This part carries 24 A between the two wire clamps of a terminal block and is the anvil for both. Datum: centre of its underside; x along the block, z up, mm.

- Housing ribs support it from x ±1.7 to ±4.4. Fingers hold its top at z 2.0.
- End walls stand at x ±12.8. The room across is 3.2 wide at the arms, and 5.5 wide within x ±2.8.
- A steel yoke, 3.4 wide inside, is slid over each end to x ±8.
- At x ±8 a screw tip with a 1.6 diameter flat presses on the top with 1,650 N, while the yoke presses a copper wire against the underside.
- The screwdriver adds 100 N downward there, which the ribs must carry.
- Wires arrive from both ends under a roof at z 0.4 and must not catch.
- An M3 bridge screw enters from above at x 0.
- Indoor air, sometimes humid. Quantity: 2,000,000 a year.

The screw tip presses with 1,650 / 2.01 = 820 MPa, so I want a hard conductor. C260 brass, hard rolled, is cheaper than copper and resists denting better. Tin plating protects the contact faces in humid air.

The bar is stamped from 2 mm strip, the height set by the fingers. Arms 3 mm wide leave the yokes 0.2 mm of play on each side. The 100 N push acts 3.6 mm outside the ribs: 360 N mm on 1.7 mm³, at the groove nearest the support, is 210 MPa, which hard brass takes.

At the M3 hole a 3 mm arm would have no metal left, so the middle widens to 5 mm. That leaves 4 mm² beside the thread, or 6 A/mm².

Seven grooves 0.15 mm deep are coined under each arm to bite the wire. The ends are bevelled by 0.4 mm over 0.6 mm, level with the roof, so that a wire slides under.

The model, in FreeCAD:

```python
"""Current bar."""

import FreeCAD as App
import Part
from FreeCAD import Vector

SCREW_X = 8
THROAT_HIGH = 24.3
BAR_LENGTH, BAR_T, BAR_Z = 25.2, 2, 23.9  # of one thickness between its ends
BAR_LEAD, BAR_RISE = 0.6, THROAT_HIGH - BAR_Z  # the ends are coined up to the throat's roof, and lead the wire in
ARM_W, HUB_W = 3, 5
HUB_LENGTH, HUB_FLAT, HUB_R = 5.3, 3, 0.9
JUMPER_THREAD = 3
GROOVE_W, GROOVE_DEPTH, GROOVE_PITCH = 0.4, 0.15, 1.25
BAR_GROOVES = [side * (SCREW_X + k * GROOVE_PITCH) for side in (-1, 1) for k in range(-3, 4)]


def mirrored(corners):
    """The other half of a symmetric outline."""
    return [(-x, y) for x, y in reversed(corners)]


def upright_edges(shape, x):
    """Picks the upright edges at a distance x to either side of the middle."""
    return [edge for edge in shape.Edges if all(abs(abs(v.X) - x) < 1e-4 for v in edge.Vertexes)]


def bar_edge():
    """One edge of the bar, from the end of an arm to the flat of the wide middle."""
    return [(BAR_LENGTH / 2, ARM_W / 2), (HUB_LENGTH / 2, ARM_W / 2),
            (HUB_LENGTH / 2 - HUB_R / 2, HUB_W / 2 - HUB_R / 4), (HUB_FLAT / 2, HUB_W / 2)]


def prism(points, direction):
    """A closed outline, extruded."""
    return Part.Face(Part.makePolygon(points + points[:1])).extrude(direction)


def cross_cut(corners):
    """A cut across the arms, from its corners in x and z."""
    return prism([Vector(x, -ARM_W / 2, z) for x, z in corners], Vector(0, ARM_W, 0))


half = bar_edge() + mirrored(bar_edge())
outline = half + [(-x, -y) for x, y in half]
bar = prism([Vector(x, y, 0) for x, y in outline], Vector(0, 0, BAR_T))
bar = bar.makeFillet(HUB_R / 3, upright_edges(bar, HUB_LENGTH / 2))
bar = bar.makeFillet(HUB_R, upright_edges(bar, HUB_LENGTH / 2 - HUB_R / 2))
bar = bar.cut(Part.makeCylinder(JUMPER_THREAD / 2, BAR_T))

cuts = []
for x in BAR_GROOVES:
    cuts.append(cross_cut([(x - GROOVE_W / 2, 0), (x + GROOVE_W / 2, 0), (x, GROOVE_DEPTH)]))
lead = [(BAR_LENGTH / 2 - BAR_LEAD, 0), (BAR_LENGTH / 2, 0), (BAR_LENGTH / 2, BAR_RISE)]
cuts += [cross_cut(lead), cross_cut(mirrored(lead))]

result = bar.cut(cuts)
Part.show(result)
```
